Design the finger guard for a cooling fan on a robot's servo motor. It lies on the fan's face toward the motor, under a hood with one open end that lets a hand in. The frame is 92 mm square and 25 mm thick, with an 86 mm opening round a 36 mm hub. Four M4 screws come through the fan's corners on an 82.5 mm square and stand out far enough for a thin guard. Fingers must not reach the blades, yet the 4 W fan has little pressure to spare, so the air needs as much free area as possible. The hall is dusty and reaches 50 °C; 600 guards are needed a year.

Air and fingers pull in opposite directions here, so the openings are long and narrow. There are twelve rows of slots, each 4 mm wide, and a 4 mm bar crosses them all in their middle. With it they are 52, 72 and 80 mm long, so that their ends follow the round opening; the farthest rounded corner just reaches its 43 mm radius. Together they open about 3,000 mm², of which some 2,450 lie over the ring between hub and frame, about half of it. The bars between them are 2 mm wide.

Six slots of 8 mm with 4 mm bars would be simpler, and a round 12 mm fingertip, if it were hard, would sink into them by only 6 - √(6² - 4²) = 1.5 mm, about the sheet's thickness. But real fingertips are soft and some are slimmer, so ISO 13857 asks for 20 mm between a slot of 6 to 8 mm and the danger, and the fan's blades can turn right at its face. Slots of 4 mm need 2 mm, so a 0.8 mm washer goes on each screw between fan and guard, which gives 1.5 + 0.8 = 2.3 mm.

Halving both slots and bars costs no free area, but it makes the bars weak. DC01 yields at about 200 MPa, so a bar of 2 x 1.5 mm bears a moment of 200 x 2 x 1.5² / 4 = 225 N mm. At 80 mm long it would fold onto the blades under a finger's 8 x 225 / 80 = 22 N, and give way sideways too. The bar across the middle leaves spans of 38 mm, which bear 8 x 225 / 38 = 47 N each, and a 12 mm fingertip lies on two of them. Half of this bar lies over the hub; the rest takes about 100 mm², or 4%, of the free area over the ring.

The screws stand 8.5 mm out of the fan, enough for washer, guard and a 5 mm lock nut, 7.3 mm together. The hood has 8 mm slots right over the fan's other face, so its designer is asked for slots of 4 mm there, also at 2 mm or more from the blades. If 0.8 mm washers do that too, the screws still stand out 7.7 mm.

The plate is 96 mm square with R4 corners, 2 mm larger than the fan on each side. Four 4.5 mm holes on the 82.5 mm square take the M4 screws.

A laser cuts it from 1.5 mm DC01 sheet in one pass. It stays flat, so it needs no tool and no bending, and a powder coat protects it.

The model, in FreeCAD:

```python
"""Fan guard."""

import FreeCAD as App
import Part
from FreeCAD import Vector


def corners(a, b, centre=(0, 0)):
    return [(centre[0] + i * a, centre[1] + j * b) for i, j in ((1, 1), (-1, 1), (-1, -1), (1, -1))]


def oblong(length, width, radius, z0, z1, centre=(0, 0)):
    """An upright block from z0 to z1 with rounded corners."""
    block = Part.makeBox(length, width, z1 - z0, Vector(centre[0] - length / 2, centre[1] - width / 2, z0))
    return block.makeFillet(radius, [e for e in block.Edges if e.BoundBox.ZLength > (z1 - z0) / 2])


HOOD_T = 1.5
FAN_SIZE = 92
FAN_PITCH = 82.5
FAN_SCREWS = corners(FAN_PITCH / 2, FAN_PITCH / 2)
SLOT_W, CROSSBAR = 4, 4  # slots of 4 need 2 to the blades: the sheet's 1.5, and a washer of 0.8 on each screw under the guard
SLOT_ROWS = ((3, 80), (9, 80), (15, 72), (21, 72), (27, 52), (33, 52))  # distance from the middle, and length with the crossbar

holes = [Part.makeCylinder(4.5 / 2, HOOD_T + 2, Vector(x, y, -1)) for x, y in FAN_SCREWS]
slots = [oblong((length - CROSSBAR) / 2, SLOT_W, 1.5, -1, HOOD_T + 1, (i * (length + CROSSBAR) / 4, j * y))
         for y, length in SLOT_ROWS for i in (-1, 1) for j in (-1, 1)]

sheet = oblong(FAN_SIZE + 4, FAN_SIZE + 4, 4, 0, HOOD_T)

result = sheet.cut(holes + slots)
Part.show(result)
```
